A spring keeps a hot cutting wire tight. This part guides and holds the tensioner on the front of the wire's housing. Measure from the pin where the wire turns, outboard positive.

Four plastic blocks, 15.6 mm square and 24 mm long, lie in a row. Three are fixed to the housing by M4 screws that run front to back at -12, +98 and +128, 3 mm below the blocks' middle. The fourth slides.

Pins of 4 mm point down out of the blocks:
- fixed pins at 0 and +140
- the slider's pin at +42, moving 30 mm inboard and 20 mm outboard

The pins are live at up to 60 V and must not touch metal. The pull reaches 19 N. The outermost block ends at +146. A frame post passes 52 mm in front of the housing's face; keep at least 25 mm clear. Yearly need: 120.

The slider needs a straight guide on four sides, and stock square tube is one as it comes. I take 20 x 20 x 2 mm in 6063-T6. Its 16 mm bore leaves the blocks 0.2 mm a side, and it stands 20 mm off the housing, so 32 mm remains to the post, or 30 mm at the screw heads.

The slider's pin sweeps 50 mm. With the pin's 4 mm and 3 mm spare at each end, the slot in the lower wall is 60 mm long. It is 7 mm wide, and the fixed pins' holes are 7 mm too, which keeps the slider's pin at least 1.2 mm from the edge. The fixed blocks can also shift 0.5 mm along the tube, 0.25 mm in each of the two 4.5 mm holes on the M4 screw, and tilt a little. Their pins still keep at least 0.8 mm, so no live metal touches the tube.

Three 4.5 mm holes go through front and back, so each screw clamps tube and block together to the housing.

The tube is 238 mm long. It ends 2 mm past the last block, and runs on 72 mm inboard of the first one.

The part in FreeCAD (millimetres):

```python
"""Tension tube. x runs outboard from the tube's inboard end, so the pin where the wire turns is at x = 90; y points to the front, z up."""

import FreeCAD as App
import Part
from FreeCAD import Vector

Y, Z = Vector(0, 1, 0), Vector(0, 0, 1)
TENSION = 20
TENSION_T = 2
TENSION_L = 238
TENSION_DROP = 3
BLOCK_L = 24
BLOCK_HOLES = 12
PIN_D = 4
PIN_HOLE = 7
TURN_PIN, SLIDE_PIN, ANCHOR_PIN, SLIDE_RANGE = 90, 132, 230, (-30, 20)  # 30 mm of wire lets the cutting wire's two ends differ by 300 mm in height
STOP_BLOCK = SLIDE_PIN + SLIDE_RANGE[1] + BLOCK_L
TENSION_SCREWS = (TURN_PIN - BLOCK_HOLES, STOP_BLOCK + BLOCK_HOLES, ANCHOR_PIN - BLOCK_HOLES)
CLEAR = {3: 3.4, 4: 4.5, 5: 5.5, 6: 6.6, 8: 9}


def square_tube(side, wall, length):
    outer = Part.makeBox(length, side, side, Vector(0, -side / 2, -side / 2))
    outer = outer.makeFillet(1, [e for e in outer.Edges if e.BoundBox.XLength > length / 2])
    bore = side - 2 * wall
    return outer.cut(Part.makeBox(length + 2, bore, bore, Vector(-1, -bore / 2, -bore / 2)))


def slot(x, z, length, width, depth):
    r = width / 2
    a, b = x - length / 2 + r, x + length / 2 - r
    outline = Part.Wire([
        Part.LineSegment(Vector(a, -r, z), Vector(b, -r, z)).toShape(),
        Part.Arc(Vector(b, -r, z), Vector(b + r, 0, z), Vector(b, r, z)).toShape(),
        Part.LineSegment(Vector(b, r, z), Vector(a, r, z)).toShape(),
        Part.Arc(Vector(a, r, z), Vector(a - r, 0, z), Vector(a, -r, z)).toShape(),
    ])
    return Part.Face(outline).extrude(Z * depth)


TENSION_HOLES = [Part.makeCylinder(CLEAR[4] / 2, TENSION, Vector(x, TENSION / 2, -TENSION_DROP), -Y) for x in TENSION_SCREWS]
TENSION_PIN_HOLES = [Part.makeCylinder(PIN_HOLE / 2, TENSION_T, Vector(x, 0, -TENSION / 2), Z) for x in (TURN_PIN, ANCHOR_PIN)]
TENSION_SLOT_X, TENSION_SLOT_L = SLIDE_PIN + sum(SLIDE_RANGE) / 2, SLIDE_RANGE[1] - SLIDE_RANGE[0] + PIN_D + 6  # the pin stays 3 off both ends

piece = square_tube(TENSION, TENSION_T, TENSION_L)
piece = piece.cut(slot(TENSION_SLOT_X, -TENSION / 2, TENSION_SLOT_L, PIN_HOLE, TENSION_T))
piece = piece.cut([*TENSION_HOLES, *TENSION_PIN_HOLES])

result = piece
Part.show(result)
```
